The last joint of a small robot's wrist is a cast body with a motor inside. An opening on its top, 16 × 22 mm, needs a small cover, 2,000 a year.

Use the pitch axis as datum, x toward the tool, y along the axis, z up. The opening is centred at x = 13. Round it is a flat seat at z = 31, measuring 28 mm in x and 40 in y, with 5 mm corners, centred at x = 15. The metal under the seat is 4.5 mm thick. Beside the seat the body's profile is an arc of 40 mm radius about the axis. It runs on as a tangent to an arc of 13 mm radius about x = 24, z = 22. The cover should continue that profile.

As the wrist pitches, the fork's wall passes close by, so nothing may be more than 50 mm from the axis. There is no load beyond a knock from a hand. The air is dry, with some dust, and the wrist should stay light.

Nothing loads this cover, and every gram at the wrist counts, so it is moulded in PC-ABS, which is coloured right through and needs no paint. At 2,000 a year a small mould pays.

It measures 27.2 × 39.2 mm, 0.4 mm clear of the seat's edge all round. The top follows the body's profile, so the cover is about 9 mm high at the back and 3 at the front. Walls are 1.8 mm, with 1.5° of draft on the sides.

Three M2.5 screws hold it: two at x = 6, 16.5 mm either side of the middle, and one at x = 25.5. They stand outside the opening, where the body has metal for threads. Each sits in a walled notch with 2 mm of plastic under the head. At the two back corners the cover's 5 mm corner radius runs into the notch. If the notch opened only to the side, the wall between them would thin from 1.8 mm to a sharp edge that could chip. A 0.5 mm round needs 1 mm of wall, and beside the screw the top would have only 0.7. So these two notches open toward the back as well, and the wall ends square, 2 mm thick. Where the cover is lowest, the front head stands up to 1 mm proud, some 45 mm from the axis and so inside the limit.

The model, in build123d:

```python
"""Tilt top cover."""

import math
from collections import namedtuple
from build123d import *

RANGES = ((-170, 170), (-100, 130), (-200, 70), (-270, 270), (-130, 130), (-400, 400))
COVER_WALL, LUG_T = 2.5, 3  # wall, and thickness under a screw head, unless told; this cover has 1.8 and 2
LEAD_IN = 0.5
PITCH = {2.5: 0.45, 3: 0.5, 4: 0.7, 5: 0.8, 6: 1, 8: 1.25, 10: 1.5}  # ISO 261 coarse
CLEAR = {2.5: 2.9, 3: 3.4, 4: 4.5, 5: 5.5, 6: 6.6, 8: 9, 10: 11, 12: 13.5}  # ISO 273 medium
HEAD_D = {2.5: 4.5, 3: 5.5, 4: 7, 5: 8.5, 6: 10, 8: 13, 10: 16}  # ISO 4762


def polar(r, angle, centre=(0, 0)):
    return centre[0] + r * math.cos(math.radians(angle)), centre[1] + r * math.sin(math.radians(angle))


def mirrored_u(notches):
    """Screw notches (u, v, the way they open), with their twins on the other side of u = 0."""
    return [*notches, *((-u, v, 180 - way) for u, v, way in notches if u)]


def mirrored_v(notches):
    return [*notches, *((u, -v, -way) for u, v, way in notches if v)]


DOWEL_SLOT = 0.3  # room each way in a "slot" cut; this cover has none
STOP_4_OVERTRAVEL = 5
STOP_RING_D = 65
STOP_RING_SWING = (RANGES[3][1] + STOP_4_OVERTRAVEL) / 2  # degrees each way in a "sweep" cut; this cover has none
SHAFT_D = 44
TILT_R = 40
TILT_OUTLINE = [(0, 0, TILT_R), (-19, 0, 33), (0, 0, TILT_R), (24, -22, 13), (24, 22, 13)]
TILT_BACK_X, TILT_BACK, TILT_BACK_SCREWS = -43, (40, 40, 5), mirrored_u([(16.5, 10, 0)]) + [(0, -16.5, -90)]
TILT_TOP_Z, TILT_TOP_X, TILT_TOP, TILT_TOP_SCREWS = 31, 15, (28, 40, 5), mirrored_v([(6, 16.5, 90)]) + [(25.5, 0, 0)]


def across(axis, level):
    """The plane square to an axis at that level; a sketch on it has the other two coordinates in their order."""
    return {"X": Plane.YZ.offset(level), "Y": Plane.XZ.offset(-level), "Z": Plane.XY.offset(level)}[axis[-1]]


def way_of(side):
    return Vector(*(float(side[0] + "1") * (axis == side[1]) for axis in "XYZ"))


def facing(side, level, spot=(0, 0)):
    """The place at that spot and level whose z looks toward a side, such as "-Y"."""
    plane = across(side, level)
    return Plane(plane.from_local_coords(tuple(spot[:2])), plane.x_dir, way_of(side)).location


def outline(circles, axis="Z", level=0, inset=0):
    """The face inside arcs and tangents that run anticlockwise round circles (u, v, r); r < 0 is a hollow."""
    circles = [(Vector(u, v), r - inset) for u, v, r in circles]
    normals = []
    for (a, ra), (b, rb) in zip(circles, circles[1:] + circles[:1]):
        normals.append(math.atan2((b - a).Y, (b - a).X) - math.acos((ra - rb) / (b - a).length))
    edges = []
    for k, (centre, r) in enumerate(circles):
        come, go = normals[k - 1], normals[k]
        turn = (go - come) % math.tau if r > 0 else -((come - go) % math.tau)
        rays = [Vector(math.cos(a), math.sin(a)) for a in (come, come + turn / 2, go)]
        after, r_after = circles[(k + 1) % len(circles)]
        edges += [Edge.make_three_point_arc(*(centre + ray * r for ray in rays)), Edge.make_line(centre + rays[2] * r, after + rays[2] * r_after)]
    return across(axis, level) * Face(Wire(edges))


def oblong(w, h, r, centre=(0, 0)):
    return [(centre[0] + i * (w / 2 - r), centre[1] + j * (h / 2 - r), r) for i, j in ((1, 1), (-1, 1), (-1, -1), (1, -1))]


def prism(circles, axis, start, end, draft=0):
    """An outline drawn from one level to another, narrowing by its draft angle."""
    with BuildPart() as feature:
        if draft:
            loft([outline(circles, axis, start), outline(circles, axis, end, abs(end - start) * math.tan(math.radians(draft)))], ruled=True)
        else:
            extrude(outline(circles, axis, start), abs(end - start), way_of("+-"[end < start] + axis))
    return feature.part


def turned(profile, axis="Z", centre=(0, 0)):
    """A profile of (radius, level) revolved about an axis."""
    profile = [p for p, before in zip(profile, profile[-1:] + profile[:-1]) if p != before]
    with BuildPart() as feature:
        revolve(Face(Wire.make_polygon([(r, 0, level) for r, level in profile])), Axis.Z)
    return facing("+" + axis, 0, centre) * feature.part


def rod(d, axis, start, end, centre=(0, 0), bore=0, draft=0):
    tip = d / 2 - abs(end - start) * math.tan(math.radians(draft))
    return turned([(bore / 2, start), (d / 2, start), (tip, end), (bore / 2, end)], axis, centre)


def arc_bar(r0, r1, a0, a1, axis, start, end, centre=(0, 0)):
    """A stretch of a ring, between two radii and two angles."""
    inner, outer = ([polar(r, a, centre) for a in (a0, (a0 + a1) / 2, a1)] for r in (r0, r1))
    edges = [Edge.make_three_point_arc(*outer), Edge.make_line(outer[2], inner[2]), Edge.make_three_point_arc(*inner[::-1]), Edge.make_line(inner[0], outer[0])]
    with BuildPart() as feature:
        extrude(across(axis, start) * Face(Wire(edges)), abs(end - start), way_of("+-"[end < start] + axis))
    return feature.part


def slab(axis, start, end):
    return prism(oblong(1400, 1400, 10), axis, start, end)


def notches(screws, width, axis, start, end, draft=2):
    """Recesses for screw heads that widen from their seat: U-shaped and open toward the rim, or round if no way is given."""
    return [prism([(u, v, width / 2), (*polar(16, way[0], (u, v)), width / 2 + 0.5)], axis, start, end, -draft) if way
            else rod(width, axis, start, end, (u, v), draft=-draft) for u, v, *way in screws]


def shell_with_notches(skin, room, screws, screw, axis, rim, crown, wall=COVER_WALL, lug=LUG_T):
    """A cover: its skin less its room, with a walled notch for each screw."""
    out, width = math.copysign(1, crown - rim), HEAD_D[screw] + 1.5
    with BuildPart() as hollow:
        add(room)
        add(notches(screws, width + 2 * wall, axis, rim - 2 * out, crown + 3 * out), mode=Mode.SUBTRACT)
    with BuildPart() as cover:
        add(skin)
        add(hollow.part, mode=Mode.SUBTRACT)
        add(notches(screws, width, axis, rim + lug * out, crown + 3 * out), mode=Mode.SUBTRACT)
    return cover.part


Cut = namedtuple("Cut", "kind name side spots size top floor island pitch frame", defaults=(0, None, Location()))
DRILL_POINT, TAP_RUN_OUT = 140, 2.5  # degrees; pitches of drilled hole under a thread


def tap_drill(cut):
    return round((cut.size - (cut.pitch or PITCH[cut.size])) * 20) / 20


def ream_drill(cut):
    return round((cut.size - 0.2) * 20) / 20


def cutter(cut):
    """What a feature takes away, with its mouth at z = 0."""
    depth = abs(cut.top - cut.floor)
    if cut.kind == "face":
        return slab("Z", -depth, 60)
    if cut.kind == "pocket":
        return prism(oblong(*cut.size), "Z", -depth, 0)
    if cut.kind == "sweep":
        r0, r1 = SHAFT_D / 2 - cut.size, STOP_RING_D / 2 + cut.size
        ends = [prism([(*polar(r, way * STOP_RING_SWING), cut.size / 2) for r in (r0, r1)], "Z", -depth, 0) for way in (-1, 1)]
        return arc_bar(r0, r1, -STOP_RING_SWING, STOP_RING_SWING, "Z", -depth, 0) + ends
    r, point = cut.size / 2, 1 / math.tan(math.radians(DRILL_POINT / 2))
    if cut.kind == "tap":
        core, deep = tap_drill(cut) / 2, depth + TAP_RUN_OUT * (cut.pitch or PITCH[cut.size])
        return turned([(0, 0), (r, 0), (r, -depth), (core, -depth), (core, -deep), (0, -deep - core * point)])
    if cut.kind == "ream":
        core, deep = ream_drill(cut) / 2, depth + 1
        return turned([(0, 0), (r, 0), (r, -depth), (core, -depth), (core, -deep), (0, -deep - core * point)])
    if cut.kind == "drill":
        return turned([(0, 0), (r, 0), (r, -depth), (0, -depth - r * point)])
    if cut.kind == "slot":
        return prism([(0, way * DOWEL_SLOT, r) for way in (-1, 1)], "Z", -depth, 0)
    if cut.kind == "fit":
        return turned([(0, 0), (r + LEAD_IN, 0), (r, -LEAD_IN), (r, -depth), (0, -depth)])
    return rod(cut.size, "Z", -depth, 0, bore=cut.island)


def machine(cuts, frame=Location()):
    """Takes the machined features out of the part that is being built."""
    for cut in cuts:
        tool = cutter(cut)
        add([frame * cut.frame * facing(cut.side, cut.top, spot) * tool for spot in cut.spots], mode=Mode.SUBTRACT)


def cover_holes(screws, screw, side, rim, lug=LUG_T):
    return [Cut("drill", "screw holes", side, screws, CLEAR[screw], rim + lug * float(side[0] + "1"), rim)]


def tilt_body(inset, y0, y1):
    return prism([(x, z, r - inset) for x, z, r in TILT_OUTLINE], "Y", y0, y1)


def tilt_cover_shell(side, seat, size, centre, screws):
    out, (w, h, r) = float(side[0] + "1"), size
    skin, room = (tilt_body(wall, -30, 30) & prism(oblong(w - 0.8 - 2 * wall, h - 0.8 - 2 * wall, r - wall, centre), side[1], seat - out * bool(wall), seat + 12 * out, 1.5) for wall in (0, 1.8))
    return shell_with_notches(skin, room, screws, 2.5, side[1], seat, seat + 10 * out, 1.8, TILT_LUG)


TILT_LUG = 2
TILT_TOP_CORNERS = mirrored_v([(5, 17.5, 180)])  # the side screws' notches open toward the back too, or a sharp edge would stand at each corner
TILT_BACK_COVER, TILT_TOP_COVER = ("-X", TILT_BACK_X, TILT_BACK, (0, 0), TILT_BACK_SCREWS), ("+Z", TILT_TOP_Z, TILT_TOP, (TILT_TOP_X, 0), TILT_TOP_SCREWS)
TILT_BACK_COVER_JIG, TILT_TOP_COVER_JIG = (cover_holes(screws, 2.5, side, seat, TILT_LUG) for side, seat, _, _, screws in (TILT_BACK_COVER, TILT_TOP_COVER))

with BuildPart() as cover:
    add(tilt_cover_shell(*TILT_TOP_COVER))
    add(notches(TILT_TOP_CORNERS, HEAD_D[2.5] + 1.5, "Z", TILT_TOP_Z + TILT_LUG, TILT_TOP_Z + 13), mode=Mode.SUBTRACT)
    machine(TILT_TOP_COVER_JIG)

result = cover.part
```
